Design the body of a palletizing robot's wrist, 300 a year. Zero is the wrist pivot in the arm's middle plane: x ahead, y up, z along the pivot.

- Pivot: a 36 mm shaft, fixed in your part; the forearm's face is at z 18.
- Levelling rod: pivots at x 205, y 115 on two 35 mm bearings with a 30 mm seal; its collar starts at z 124. A cap closes the other side, six M3 on 44 at 0, 90, 135, 180, 270 and 315 degrees from x toward y.
- Tool axis: vertical at x 135, z 0. Gear ring 70 across, seated at y −73.7, twelve M3 on 62. Output bearing's top at y −101; its retainer has a 72 spigot and six M4 on 85. Motor adapter, 98 across, at y −69, four M5 on 86, each 20 degrees off the x axis; a 60 mm square motor stands above.
- Stop: the forearm's lug, 45 to 94 out at 160 degrees from its length and reaching back to z 0, must meet yours at 25 degrees of rise.

Loads: 150 N and 27.5 N m at the tool, 2 kN from the rod. Grease inside; cables, air and tool socket outside.

Two level axes and an upright one have to be joined by one light, stiff piece at the end of the arm. A sand casting in A356 does it without joints, and the bores are then milled to their positions.

Round the tool axis I put a pot of 53 mm radius from y −104 to −69. A 56 mm bore through it leaves a 25 mm wall, which holds the threads for gear ring, retainer and adapter. Two ports let grease in and out.

The pivot bracket is 35 thick at its bore. Below that it splits into two 8 mm plates with an 18 mm slot between them, open downward for the core. A lug behind the bore meets the forearm's at 25 degrees.

A mast rises beside the motor to the rod's pivot. Its face is sunk to leave a rim, and a rib runs to the boss, which is 40 deep and ends at z 122, 2 short of the rod's collar. The motor's room has a radius of 58 and is shifted 4 mm away from the mast, to keep metal at its foot.

The part in CadQuery (millimetres):

```python
"""Wrist housing."""

import math
import cadquery as cq


def polar(r, angle, about=(0, 0)):
    return (about[0] + r * math.cos(math.radians(angle)), about[1] + r * math.sin(math.radians(angle)))


def ring(r, count, start=0, about=(0, 0)):
    return [polar(r, start + 360 * k / count, about) for k in range(count)]


TOOL_AHEAD = 135
FRONT_LEG = (205, 115)
DRAFT = 1.2
LEAD_IN = 0.5
PITCH = {3: 0.5, 4: 0.7, 5: 0.8, 6: 1, 8: 1.25, 10: 1.5, 12: 1.75}
DRILL_POINT = 140


class THREAD:  # depths of the castings' threads
    clip = 12
    adapter = 12
    spline = 10
    retainer = 9
    pot_pad = 6
    mast = 8


PILOT_DEPTH = 3


class WAVE:
    outside = 70
    holes = ring(31, 12, 15)
    screw = 3
    cup = 21.3


class ROLLER:  # crossed roller bearing
    width = 10


class SMALL:
    boss = 54
    outside = 35
    cage = 2
    seal = (20, 30, 5)
    screw = 3
    screw_r = 22


class LARGE:
    seat = 36


SEAL_SHOULDER = 1.5
CAP_SCREW_ANGLES = (0, 45, 90, 180, 225, 270)
GREASE_PLUG, PORT_THREAD = 8, 10
HORN_FAR = 82
HORN_NEAR = 122


class BRACKET:
    r = 42
    far = -20
    near = 15
    plate = 8


BRACKET_SLOT = [(-45, -48, 5), (-45, -60, 5), (25, -130, 5), (80, -130, 5), (80, -48, 8)]  # between its two plates, open below


class POT:
    r = 53
    foot = -104
    top = -69
    bore = 56
    spigot = 72
    clear = 58
    aside = (-2, 4)  # the room for motor and tools lies aside, away from the mast's foot


ROLLER_FOOT = POT.foot + PILOT_DEPTH - ROLLER.width


class HUB:  # seats on the tool flange
    high = 5


HUB_SHIM = (50, 40, 1)  # DIN 988, chosen so that the hub nips the bearing's inner ring by 0.02
WAVE_SEAT = ROLLER_FOOT + ROLLER.width + HUB_SHIM[2] + HUB.high + WAVE.cup


class ADAPTER:
    holes = [polar(43, a) for a in (20, 160, 200, 340)]
    screw = 5


class RETAINER:
    holes = ring(42.5, 6)
    screw = 4


MAST_SIDE = [(-77, 40, 0), (-58, 92, 6), (50, HORN_NEAR, 60), (160, HORN_NEAR, 0), (160, 84, 0), (40, 84, 0), (0, 72, 0), (-45, 40, 0)]  # height, distance out
MAST_POCKET = [(131, -52, 6), (176, -47, 10), (207, 88, 4), (178, 98, 4), (139, 47, 60), (107, 0, 8)]
MAST_FLOOR, MAST_PAD = 96, [(147, 24), (173, 24)]
POT_PLUG_Y, POT_PLUG_RECESS, POT_PAD_HOLES = -78, (12, 2), [(-9, 52.5), (9, 52.5)]
POT_OUTLET_Y = -94  # for the grease
AIR_UNION, TOOL_CLIP = (62, -82), (28, -68)
WRIST_CLIP, WRIST_CLIP_FAR = (0, -37), -42
WRIST_STOP = 25  # between forearm and wrist


class TIP_LUG:  # the forearm's lug
    angle = 160


WRIST_LUG = [(30, 0, 2), (58, 0, 2), (56, 12, 4), (26, 30, 4)]


def hub(centre, r):
    """An outline's arc about a given centre; other entries are corners (x, y, radius)."""
    return (*centre, r, "centre")


def tangents(arcs):
    """The straight from each arc (centre, radius; negative for a hollow) to the next: its start, end and direction."""
    lines = []
    for (a, ra), (b, rb) in zip(arcs, arcs[1:] + arcs[:1]):
        angle = math.atan2(b.y - a.y, b.x - a.x) - math.asin((rb - ra) / (b - a).Length)
        way = cq.Vector(math.cos(angle), math.sin(angle), 0)
        out = cq.Vector(math.sin(angle), -math.cos(angle), 0)
        lines.append((a + out * ra, b + out * rb, way))
    return lines


def outline(corners, inset=0.0, z=0.0):
    """The closed anticlockwise outline through corners and hubs, moved inward by inset."""
    if len(corners) == 1:
        x, y, r = corners[0][:3]
        return cq.Wire.makeCircle(r - inset, cq.Vector(x, y, z), cq.Vector(0, 0, 1))
    ways = [way for _, _, way in tangents([(cq.Vector(c[0], c[1], 0), c[2] if len(c) > 3 else 0) for c in corners])]
    arcs = []
    for corner, before, after in zip(corners, ways[-1:] + ways, ways):
        centre, r = cq.Vector(corner[0], corner[1], z), corner[2] - inset
        if len(corner) == 3:
            hand = math.copysign(1, before.cross(after).z)
            r = hand * max(corner[2] - hand * inset, 0.5) if corner[2] else 0
            centre = centre + cq.Vector(-before.y - after.y, before.x + after.x, 0) * ((r + inset) / (1 + before.dot(after)))
        arcs.append((centre, r))
    lines, edges = tangents(arcs), []
    for (_, r), before, (start, end, _) in zip(arcs, lines[-1:] + lines, lines):
        if r:
            edges.append(cq.Edge.makeTangentArc(before[1], before[2], start))
        edges.append(cq.Edge.makeLine(start, end))
    return cq.Wire.assembleEdges(edges)


def taper(distance):
    return abs(distance) * math.tan(math.radians(DRAFT))


def slab(corners, z0, z1, parting, rounds=(0, 0)):
    """An outline drawn from z0 to z1 with draft both ways from the parting; its two rims rounded."""
    levels = [z0, parting, z1] if z0 < parting < z1 else [z0, z1]
    least = max(rounds) + taper(max(abs(z0 - parting), abs(z1 - parting))) + 0.6
    corners = [(*c[:2], max(c[2], least)) if len(c) == 3 and c[2] else c for c in corners]
    body = cq.Workplane(obj=cq.Solid.makeLoft([outline(corners, taper(z - parting), z) for z in levels], True))
    for r, rim in zip(rounds, ("<Z", ">Z")):
        if r:
            body = body.faces(rim).edges().fillet(r)
    return body


def along(corners, half=400):
    """A profile (y, z) drawn right along X."""
    profile = cq.Solid.extrudeLinear(outline(corners, z=-half), [], cq.Vector(0, 0, 2 * half))
    return cq.Workplane(obj=profile.moved(cq.Plane.named("YZ").location))


def rectangle(x0, y0, x1, y1, r=0):
    return [(x0, y0, r), (x1, y0, r), (x1, y1, r), (x0, y1, r)]


def sharp(*points):
    return [(*p, 0) for p in points]


def oval(a, b, r):
    return [hub(a, r), hub(b, r)]


def spun(profile):
    """A solid turned about Z from (diameter, z) points."""
    return cq.Workplane("XZ").polyline([(d / 2, z) for d, z in profile]).close().revolve(360, (0, 0, 0), (0, 1, 0))


def point_depth(d):
    return d / 2 / math.tan(math.radians(DRILL_POINT / 2))


def tapped_hole(d, depth):
    """A blind thread below z = 0, drilled three pitches deeper."""
    core, drilled = d - PITCH[d], depth + 3 * PITCH[d]
    return spun([(0, 1), (d, 1), (d, -depth), (core, -depth), (core, -drilled), (0, -drilled - point_depth(core))])


def bore(*steps):
    """A stepped bore below z = 0 from (diameter, depth) pairs; then comes that step's lead-in."""
    profile, top = [(0, 0)], 0
    for d, depth, *lead in steps:
        profile += [(d + 2 * lead[0], -top), (d, -top - lead[0])] if lead else [(d, -top)]
        profile.append((d, -depth))
        top = depth
    return spun([*profile, (0, -top)])


def on(face, tool, points=((0, 0),)):
    """The tool set at points on a face whose z points out of the metal."""
    return cq.Workplane(face).pushPoints(points).eachpoint(lambda place: tool.val().moved(place), True)


def near(point, z):
    return cq.Plane((*point, z), (1, 0, 0), (0, 0, 1))


def far(point, z):
    return cq.Plane((*point, z), (1, 0, 0), (0, 0, -1))


def j4_plane(height, up=1):
    """A plane across the tool axis, its height counted from the wrist pivot."""
    return cq.Plane((TOOL_AHEAD, height, 0), (1, 0, 0), (0, up, 0))


def j4_cylinder(r, z0, z1, aside=(0, 0)):
    return cq.Workplane(j4_plane(z0)).moveTo(*aside).circle(r).extrude(z1 - z0)


def cap_holes(size):
    return [polar(size.screw_r, a) for a in CAP_SCREW_ANGLES]


def cap_thread(size):
    return 2 * size.screw + 3


def seal_room(size):
    """From the back of a pivot's boss to its first bearing."""
    return SEAL_SHOULDER + size.seal[2] + size.cage


def pivot_steps(size, thick):
    return (size.outside, thick - seal_room(size), LEAD_IN), (size.seal[1], thick - SEAL_SHOULDER, LEAD_IN), (size.seal[1] - 4, thick + 1)


def port_steps(through):
    """A grease port: the plug's thread, and its core drilled on."""
    return (GREASE_PLUG, PORT_THREAD), (GREASE_PLUG - PITCH[GREASE_PLUG], through)


def wrist_rough():
    mast = [(112, -80, 2), (183, -80, 2), (190, -40, 40), hub(FRONT_LEG, SMALL.boss / 2 + 1), (130, 54, 60), (98, 4, 10), (97, -20, 10)]
    floor = sharp((-60, 84), (2, MAST_FLOOR + 5), (14, MAST_FLOOR), (150, MAST_FLOOR), (150, 140), (-60, 140))
    rib = slab(oval(FRONT_LEG, (174, 50), 4), 90, HORN_NEAR - 2, HORN_FAR)
    rib_side = sharp((52, 90), (120, 90), (120, 125), (94, 125), (52, MAST_FLOOR - 1))
    shelf = slab([(62, -12, 4), (76, -80, 4), (135, -80, 2), (108, -16, 2)], 0, 90, 0)
    shelf_side = [(-82, 0, 0), (0, 0, 0), (0, 92, 0), (-22, 92, 8), (-82, 42, 0)]
    return (
        slab(mast, 30, HORN_NEAR - 1, HORN_FAR)
        .intersect(along(MAST_SIDE))
        .cut(slab(MAST_POCKET, 70, 130, 130).intersect(along(floor)))
        .union(slab([hub(FRONT_LEG, SMALL.boss / 2)], HORN_FAR, HORN_NEAR, HORN_FAR))
        .union(rib.intersect(along(rib_side)))
        .union(slab(oval(*MAST_PAD, 9), MAST_FLOOR - 2, MAST_FLOOR + 6, MAST_FLOOR, (0, 1)))
        .union(shelf.intersect(along(shelf_side)))
        .union(slab([hub((0, 0), BRACKET.r), (50, -103, 8), (100, -103, 2), (100, -60, 2), (70, -12, 20)], BRACKET.far + 1, BRACKET.near, 0, (2, 2)))
        .union(slab([hub((0, 0), 28)], BRACKET.far, 0, 0))
        .union(slab(WRIST_LUG, BRACKET.far + 1, BRACKET.near, 0).rotate((0, 0, 0), (0, 0, 1), TIP_LUG.angle + WRIST_STOP))
        .union(slab([hub(WRIST_CLIP, 7.5)], WRIST_CLIP_FAR, BRACKET.far + 3, BRACKET.far))
        .union(j4_cylinder(POT.r, POT.foot, POT.top))
        .union(slab(rectangle(TOOL_AHEAD - 15, POT.foot - 8, TOOL_AHEAD + 15, POT.top - 1, 2), 40, POT.r + 4, 40, (0, 1)))
        .union(slab(rectangle(TOOL_AHEAD + 40, POT.foot + 3, TOOL_AHEAD + POT.r + 6, POT.top - 1, 2), -13, 13, 0, (1, 1)))
        .union(slab(rectangle(TOOL_AHEAD + 38, POT.foot + 10, TOOL_AHEAD + POT.r, POT.top - 1, 2), 0, 28, 0, (0, 1.5)))
        .cut(j4_cylinder(POT.clear, POT.top, 0, POT.aside))
        .cut(j4_cylinder(POT.clear + 10, POT.foot - 20, POT.foot))
    )


def bracket_slot():
    return slab(BRACKET_SLOT, BRACKET.far + 1 + BRACKET.plate, BRACKET.near - BRACKET.plate, 0, (2, 2))


POT_TOP, POT_UNDER = j4_plane(POT.top), j4_plane(POT.foot, -1)
POT_TOP_STEPS = ((WAVE.outside, POT.top - WAVE_SEAT, LEAD_IN), (POT.bore, POT.top - POT.foot - PILOT_DEPTH + 1))
BRACKET_STEPS = ((LARGE.seat, BRACKET.near - BRACKET.far + 1, LEAD_IN),)
POT_UNDER_STEPS = ((POT.spigot, PILOT_DEPTH, LEAD_IN),)
MAST_CAP, BRACKET_SEAT = far(FRONT_LEG, HORN_FAR), far((0, 0), BRACKET.far)
POT_PORT, POT_PORT_DEPTH = near((TOOL_AHEAD, POT_PLUG_Y), POT.r + 4), POT.r + 6 - POT.bore / 2
POT_OUTLET, POT_OUTLET_DEPTH = far((TOOL_AHEAD, POT_OUTLET_Y), -POT.r), POT.r + 2 - POT.bore / 2
BRACKET_TAPS = [(4, far(AIR_UNION, BRACKET.far + 1)), (6, far(TOOL_CLIP, BRACKET.far + 1))]

wrist = (
    wrist_rough()
    .cut(bracket_slot())
    .cut(on(POT_TOP, bore(*POT_TOP_STEPS)))
    .cut(on(POT_TOP, tapped_hole(ADAPTER.screw, THREAD.adapter), ADAPTER.holes))
    .cut(on(j4_plane(WAVE_SEAT), tapped_hole(WAVE.screw, THREAD.spline), WAVE.holes))
    .cut(on(POT_UNDER, bore(*POT_UNDER_STEPS)))
    .cut(on(POT_UNDER, tapped_hole(RETAINER.screw, THREAD.retainer), RETAINER.holes))
    .cut(on(POT_UNDER, tapped_hole(3, THREAD.pot_pad), POT_PAD_HOLES))
    .cut(on(BRACKET_SEAT, bore(*BRACKET_STEPS)))
    .cut(on(MAST_CAP, bore(*pivot_steps(SMALL, HORN_NEAR - HORN_FAR))))
    .cut(on(MAST_CAP, tapped_hole(SMALL.screw, cap_thread(SMALL)), cap_holes(SMALL)))
    .cut(on(near((0, 0), MAST_FLOOR + 6), tapped_hole(6, THREAD.mast), MAST_PAD))
    .cut(on(POT_PORT, bore(POT_PLUG_RECESS, *port_steps(POT_PORT_DEPTH))))
    .cut(on(POT_OUTLET, bore(*port_steps(POT_OUTLET_DEPTH))))
)
for d, place in BRACKET_TAPS:
    wrist = wrist.cut(on(place, bore((d, BRACKET.plate))))
wrist = wrist.cut(on(far(WRIST_CLIP, WRIST_CLIP_FAR), tapped_hole(6, THREAD.clip)))

result = wrist
```
